- **Job:** fixes the foot of an upright 7.8 kg filter cartridge to a machine's chassis with a single screw.
- **Foot:** a flat face, 130 mm square, with two M5 threads 10 mm deep. They lie 32 mm in front of the cartridge's axis, 20 mm to either side.
- **Chassis:** a lug with a vertical rear face, 64 mm in front of the axis. Its M6 screw enters from the front, on the centre plane, 15 mm below the foot.
- **Access:** none from behind, so nobody can hold a nut there.
- **Load:** 150 N front to back at the screw.
- **Environment:** indoors, with some damp. It is visible beside a black shell.

One face lies under the foot and the other against the lug, so a single right-angle bend does the job. The tab is laser cut from 1.5 mm mild steel, bent at a radius of one thickness and powder coated black. Laser and brake need no tooling of their own.

The leg is 120 mm wide and reaches 45 mm under the foot, 13 mm past the two screws. Pushed at the ear, it levers against that end. The worst section runs through the screw holes: 150 N × 15 mm over 109 × 1.5 mm gives about 55 MPa, a quarter of yield.

The ear narrows from 58 to 20 mm and ends 25 mm below the foot. The sheet is too thin to tap for M6, so an 8.7 mm hole takes a clinch nut, which stays put without being held. The 5.5 mm holes leave the M5 screws some play for lining up.

The model, in FreeCAD:

```python
"""Mounting tab, drawn upside down: from the cartridge's axis at the foot's face, z runs down and x to the back."""

import FreeCAD as App
import Part
from FreeCAD import Vector

TAB_W, TAB_T, TAB_R, TAB_LIP, TAB_X = 120, 1.5, 1.5, 8, 64
EAR_BASE, EAR_TIP, EAR_L, EAR_SCREW_Z = 58, 20, 25, 15
TAB_LEG, TAB_SCREW_X, TAB_SCREW_Y, TAB_HOLE_D, CLINCH_D = 45, 32, 20, 5.5, 8.7
TAB_SCREWS = [(-TAB_SCREW_X, y) for y in (-TAB_SCREW_Y, TAB_SCREW_Y)]
EAR = [(TAB_W / 2, TAB_LIP), (EAR_BASE / 2, TAB_LIP), (EAR_TIP / 2, EAR_L)]
EAR += [(-y, z) for y, z in EAR[::-1]]

outline = [(-TAB_W / 2, 0), (TAB_W / 2, 0), *EAR, (-TAB_W / 2, 0)]
profile = Part.makePolygon([Vector(-TAB_X, y, z) for y, z in outline])
part = Part.Face(profile).extrude(Vector(TAB_T, 0, 0))

# the leg under the foot
leg = Part.makeBox(TAB_LEG, TAB_W, TAB_T, Vector(-TAB_X, -TAB_W / 2, 0))
part = part.fuse(leg).removeSplitter()

for inset, radius in (TAB_T, TAB_R), (0, TAB_R + TAB_T):
    middle = Vector(inset - TAB_X, 0, inset)
    bend = [e for e in part.Edges if e.CenterOfMass.distanceToPoint(middle) < 0.001]
    part = part.makeFillet(radius, bend)

holes = [Part.makeCylinder(TAB_HOLE_D / 2, TAB_T, Vector(x, y, 0)) for x, y in TAB_SCREWS]
holes.append(Part.makeCylinder(CLINCH_D / 2, TAB_T, Vector(-TAB_X, 0, EAR_SCREW_Z), Vector(1, 0, 0)))

result = part.cut(holes)
Part.show(result)
```
